Sixteen leads of 3 to 5 mm enter a robot's upper arm through the hollow journal of its swinging joint, past the end of a motor. Design the piece that leads them through.

Datum: the journal's outer end face, on the axis, z outward, in mm; angles from the bottom.

- Journal and arm: 106 bore down to z = -41. On the end face, M3 heads 3 high stand on a 112 circle at ±15°, ±45° and so on, and M3 threads at 180° and ±60°.
- Motor: below z = -39 an 80 square with its corners cut to radius 50 and a flat at the bottom, radius 38 up to z = -7, then a 56 encoder out to z = 17. On one side, at 90°, two plugs stand out to radius 48 from z = -36 to z = -15.
- Leads: a band two layers deep at the bottom, within ±25°. They come ready wired; the largest end is a hexagon 14 across flats.
- A separate clamp needs two M3 threads on a 73 circle at ±38°.

The leads slide and flex as the arm swings by 235°. 600 a year.

The leads must meet only smooth, rounded plastic, so I mould this in acetal as a lining, a flange and a web in one. The lining's inner edges at z = 4 and z = -38 have 1 mm radii, since a flat chamfer would leave corners that can chafe the sliding leads. The leads can slide over the flange's outer edge and the rims of its 15 screw holes too, so these have 0.5 mm radii.

The lining is 105.7 mm outside and about 100 mm inside. It reaches z = -38, just short of the motor's body, and thins toward its end for draft. The 4 mm flange has a hole round each journal screw, so that every head lies sunk and no lead rubs on steel.

The web is 3 mm thick and leaves 4 mm to the motor's brake. Its 59 mm middle hole clears the encoder by 1.5 mm. At the bottom, a window 10 mm deep and ±27° wide takes the band. Wired ends would not pass that, so an 18 mm gate joins window and hole: the plugs go through the middle, the leads are laid into the window, and then the guide goes over the encoder. The edges of window and gate are still drawn sharp on both faces of the web, and the leads, only 2° from the window's sides, can flex against them. Before the mould is made, these edges must get 0.5 mm radii too.

Two bosses hold brass inserts for the clamp.

CAD program (CadQuery, mm):

```python
"""J2 cable guide."""

import math
import cadquery as cq

DRAFT = 1.5  # degrees
LEAD_IN = 0.5  # chamfer at every seat and spigot
CLEAR = {2.5: 2.9, 3: 3.4, 4: 4.5, 5: 5.5, 6: 6.6, 8: 9, 10: 11}
HEAD_ROOM = {3: 6, 4: 8, 5: 10, 6: 11, 8: 14, 10: 18}
ROOT_R = 1
INSERT_LONG = 6
INSERT_WALL = 0.5
MOTOR_80_ENCODER_D = 56
J2_JOURNAL_D = 123
J2_JOURNAL_BORE = 106
J2_JOURNAL_CIRCLE = 112
J2_JOURNAL_SCREWS = 12
SOCKET_WAY = 18  # the gate's width, which is that of a notch in the arm's bore

C = LEAD_IN
GUIDE_SCREWS = 3
GUIDE_R, GUIDE_LONG, GUIDE_FLANGE, GUIDE_SEAT, GUIDE_WEB, GUIDE_WINDOW = 50, 38, 4, 2.2, 3, (10, 27)  # the window's width, and its degrees to either side
GUIDE_OUTER, GUIDE_HOLE_R, GUIDE_TAPER, GUIDE_BOSS_D = J2_JOURNAL_BORE / 2 - 0.15, MOTOR_80_ENCODER_D / 2 + 1.5, 0.35, 8  # the lining thins by the taper on either side
SHOE_SCREWS = [(73 / 2 * math.cos(math.radians(a)), 73 / 2 * math.sin(math.radians(a))) for a in (232, 308)]
MOUTH_R, RIM_R = 1, 0.5  # the leads slide over the lining's two mouths, and over the flange's outer edge and screw holes
J2_GUIDE = [
    (GUIDE_R + GUIDE_TAPER, -GUIDE_LONG),
    (GUIDE_OUTER - GUIDE_TAPER - C, -GUIDE_LONG),
    (GUIDE_OUTER - GUIDE_TAPER * (1 - C / GUIDE_LONG), C - GUIDE_LONG),
    (GUIDE_OUTER, 0),
    (J2_JOURNAL_D / 2, 0),
    (J2_JOURNAL_D / 2 - 0.1, GUIDE_FLANGE),
    (GUIDE_R + 0.1, GUIDE_FLANGE),
    (GUIDE_R, -GUIDE_WEB / 2),
]

(wide, angle), rim = GUIDE_WINDOW, GUIDE_R + 1
side_x, side_y = 2 * rim * math.sin(math.radians(angle)), -2 * rim * math.cos(math.radians(angle))

# web, with its window and the gate into the middle hole
web = (
    cq.Workplane("XY")
    .circle(rim)
    .extrude(-GUIDE_WEB)
    .cut(cq.Workplane("XY").polyline([(0, 0), (-side_x, side_y), (side_x, side_y)]).close().extrude(-GUIDE_WEB))
    .union(cq.Workplane("XY").circle(GUIDE_R - wide).extrude(-GUIDE_WEB))
    .cut(cq.Workplane("XY").circle(GUIDE_HOLE_R).extrude(-GUIDE_WEB))
    .cut(cq.Workplane("XY").center(0, -rim / 2).rect(SOCKET_WAY, rim).extrude(-GUIDE_WEB))
    .edges("|Z")
    .filter(lambda e: e.Center().y < -1 and math.hypot(e.Center().x, e.Center().y) < GUIDE_R)
    .fillet(3)
)

# lining and flange, with the web rooted in the lining
guide = (
    cq.Workplane("XZ")
    .polyline(J2_GUIDE)
    .close()
    .revolve(360, (0, 0, 0), (0, 1, 0))
    .union(web)
    .edges("%CIRCLE")
    .filter(lambda e: abs(e.radius() - GUIDE_R) < 0.1 and min(abs(e.Center().z), abs(e.Center().z + GUIDE_WEB)) < 0.1)
    .fillet(ROOT_R)
)

# bosses for the shoe's inserts
boss = cq.Solid.makeCone(
    GUIDE_BOSS_D / 2,
    GUIDE_BOSS_D / 2 - INSERT_LONG * math.tan(math.radians(DRAFT)),
    INSERT_LONG,
    cq.Vector(0, 0, 0),
    cq.Vector(0, 0, -1),
)
guide = (
    guide.union(cq.Workplane("XY").pushPoints(SHOE_SCREWS).eachpoint(lambda loc: boss.moved(loc)))
    .edges("%CIRCLE")
    .filter(lambda e: abs(e.Center().z + GUIDE_WEB) < 0.1 and abs(e.radius() - GUIDE_BOSS_D / 2) < 0.5)
    .fillet(ROOT_R)
)

guide = (
    guide.copyWorkplane(cq.Workplane("XY", origin=(0, 0, GUIDE_FLANGE)))
    # screws
    .polarArray(J2_JOURNAL_CIRCLE / 2, 90, 360, GUIDE_SCREWS)
    .cboreHole(CLEAR[3], HEAD_ROOM[3], GUIDE_FLANGE - GUIDE_SEAT)
    # heads of the journal's screws
    .polarArray(J2_JOURNAL_CIRCLE / 2, 180 / J2_JOURNAL_SCREWS, 360, J2_JOURNAL_SCREWS)
    .hole(HEAD_ROOM[3])
    # inserts for the shoe
    .pushPoints(SHOE_SCREWS)
    .hole(3 + 2 * INSERT_WALL)
)

guide = (
    guide.edges("%CIRCLE")
    .filter(lambda e: e.Center().z > GUIDE_FLANGE - 0.1 and abs(e.radius() - GUIDE_R) > 1)
    .fillet(RIM_R)
)
guide = (
    guide.edges("%CIRCLE")
    .filter(lambda e: not 0.1 - GUIDE_LONG < e.Center().z < GUIDE_FLANGE - 0.1 and abs(e.radius() - GUIDE_R) < 1)
    .fillet(MOUTH_R)
)

result = guide
```
